At the top of a valve's iron neck we need a bush that steadies the stem and gives its weather seal something to run in. Heights are from the shoulder at the bottom of the seat.

The seat is 18 mm H7 and 15.5 mm deep, open at the top; the bore below the shoulder is 15 mm. The stem is 13.97 mm and turns 90 degrees. Its O-ring has 1.8 mm cord in a groove 11.2 mm in diameter and 2.4 mm wide, centred at 9 mm. Free, the ring stands at 14.8 mm.

Two such rings go down into the bush when the stem is fitted, and one passes right through. They come back up when it is drawn. Rain must not get past inside or outside the bush. Expect -20 to 80 °C, and plan for 3,000 a year.

An O-ring needs an unbroken surface, which rules out a wrapped bush with a joint. This one is turned from solid phosphor bronze, which also runs well against a steel stem.

It is 15 mm long, with 0.03 mm of interference in the seat; the press fit closes the way round the outside. The bore is turned to 14.05 mm because pressing closes it by about that interference. The stem keeps some 0.05 mm of play, and the O-ring is squeezed by about a fifth.

Both mouths open to 15.6 mm at 20 degrees. That is 0.4 mm a side more than the free ring, so the rings slide in from above or below without being cut. About 10.7 mm of straight bore remains, and the ring's groove lies well inside it. The ends are alike, so the bush cannot be fitted the wrong way up.

CAD program (CadQuery, mm):

```python
"""Top bush. The weather O-ring seals in it; both ends are alike, and lead the O-rings in as the stem is fitted or drawn."""

import math
import cadquery as cq

BUSH_L = 15
TOP_BUSH_D, TOP_BUSH_BORE, TOP_BUSH_MOUTH, MOUTH_ANGLE = 18, 14.05, 15.6, 20  # solid bronze, with mouths wider than the stem's O-rings
PRESS_FIT, PRESS_LEAD, PRESS_LEAD_L = 0.03, 0.3, 0.8  # the bush's interference and the lead at its ends; its bore closes by about the fit


def tan(degrees):
    return math.tan(math.radians(degrees))


MOUTH_L = (TOP_BUSH_MOUTH - TOP_BUSH_BORE) / 2 / tan(MOUTH_ANGLE)

outer = (TOP_BUSH_D + PRESS_FIT) / 2
end = [(TOP_BUSH_BORE / 2, MOUTH_L), (TOP_BUSH_MOUTH / 2, 0), (outer - PRESS_LEAD, 0), (outer, PRESS_LEAD_L)]

result = (
    cq.Workplane("XZ")
    .polyline(end + [(r, BUSH_L - z) for r, z in end[::-1]])
    .close()
    .revolve(360, (0, 0), (0, 1))
)
```
